- First gear on a small brushed motor; drives a crown wheel at 3:1.
- Datum: the motor's front face, distances along its shaft.
- Shaft: 2 mm, knurled steel, 9.5 mm long. A 6 mm bearing boss round it is 1.6 mm high.
- Crown wheel: 24 teeth, module 0.5, facing the shaft from the side, between 6.9 and 7.7 mm from the motor. Its tooth roots lie 2.75 mm from the shaft's axis.
- The crown wheel's hub begins 10.8 mm from the motor.
- A gear on the other side passes 3.1 mm from the axis.
- 9,600 rpm; 2.3 N mm at stall; light grease.
- Needed: 6,000 a year, fitted in one push.

With 24 teeth on the crown wheel, 3:1 leaves 8 here. So few teeth would be undercut, so the profile is shifted outward by 0.4 of the module. Full teeth would then have a 5.4 mm tip diameter; I shorten them to 5.2 mm. That stays 0.15 mm off the crown's roots.

I mould it in nylon. The bore is 1.94 mm for a press fit, which stretches it by 3 %, and PA6 takes that without cracking. The grip runs over 6.4 mm of shaft and holds far more than 2.3 N mm. A lead-in at the hub's end starts the push straight.

The teeth run from 5.2 to 9.3 mm, more than the crown needs, so the depth of pressing isn't critical. A plain 3.6 mm hub fills the space toward the motor and ends 1 mm before its bearing boss.

The model, in CadQuery:

```python
"""Motor pinion."""

from math import acos, cos, pi, radians, sin, tan
import cadquery as cq

LEAD_IN = 0.3
MODULE = 0.5
PRESSURE = 20
BACKLASH = 0.05
ROOT_ROUND = 0.12
MOTOR_PINION = (8, 0.4, 5.2, 3.15)
PINION_Z = (2.6, 5.2, 9.3)  # hub, teeth, end, from the motor's face
PINION_HUB_D, PRESS = 3.6, 0.06
MOTOR_SHAFT_D = 2


def polar(radius, angle):
    return radius * cos(angle), radius * sin(angle)


def half_tooth(gear, radius):
    """Half the angle that an involute tooth takes at this radius."""
    teeth, shift, *_ = gear
    pressure = radians(PRESSURE)
    there = acos(min(MODULE * teeth / 2 * cos(pressure) / radius, 1))
    return (pi / 2 + 2 * shift * tan(pressure) - BACKLASH / MODULE / 2) / teeth + tan(pressure) - pressure - tan(there) + there


def gear_outline(gear, gap_first=False):
    """Involute teeth with round roots, with a tooth or a gap on +X."""
    teeth, _, tip_d, root_d = gear
    root, tip = root_d / 2, tip_d / 2
    heel = root + ROOT_ROUND
    foot = max(heel, MODULE * teeth / 2 * cos(radians(PRESSURE)))
    pitch = 2 * pi / teeth
    half_foot = half_tooth(gear, foot)
    outline = cq.Workplane("XY").moveTo(*polar(heel, gap_first / 2 * pitch - half_foot))
    for k in range(teeth):
        middle = (k + gap_first / 2) * pitch
        rising, falling = [
            [polar(r, middle + side * half_tooth(gear, r)) for r in (foot, (2 * foot + tip) / 3, tip)]
            for side in (-1, 1)
        ]
        if foot > heel:
            outline = outline.lineTo(*rising[0])
        outline = (
            outline.threePointArc(rising[1], rising[2])
            .lineTo(*falling[2])
            .threePointArc(falling[1], falling[0])
        )
        if foot > heel:
            outline = outline.lineTo(*polar(heel, middle + half_foot))
        outline = outline.threePointArc(polar(root, middle + pitch / 2), polar(heel, middle + pitch - half_foot))
    return outline.close()


hub, teeth, end = PINION_Z
pinion = (
    gear_outline(MOTOR_PINION)
    .extrude(end - teeth)
    .translate((0, 0, teeth))
    .union(cq.Workplane("XY", origin=(0, 0, hub)).circle(PINION_HUB_D / 2).extrude(teeth - hub))
    .faces("<Z")
    .workplane(origin=(0, 0, hub))
    .hole(MOTOR_SHAFT_D - PRESS)
)

result = pinion.faces("<Z").edges(cq.selectors.RadiusNthSelector(0)).chamfer(LEAD_IN)
```
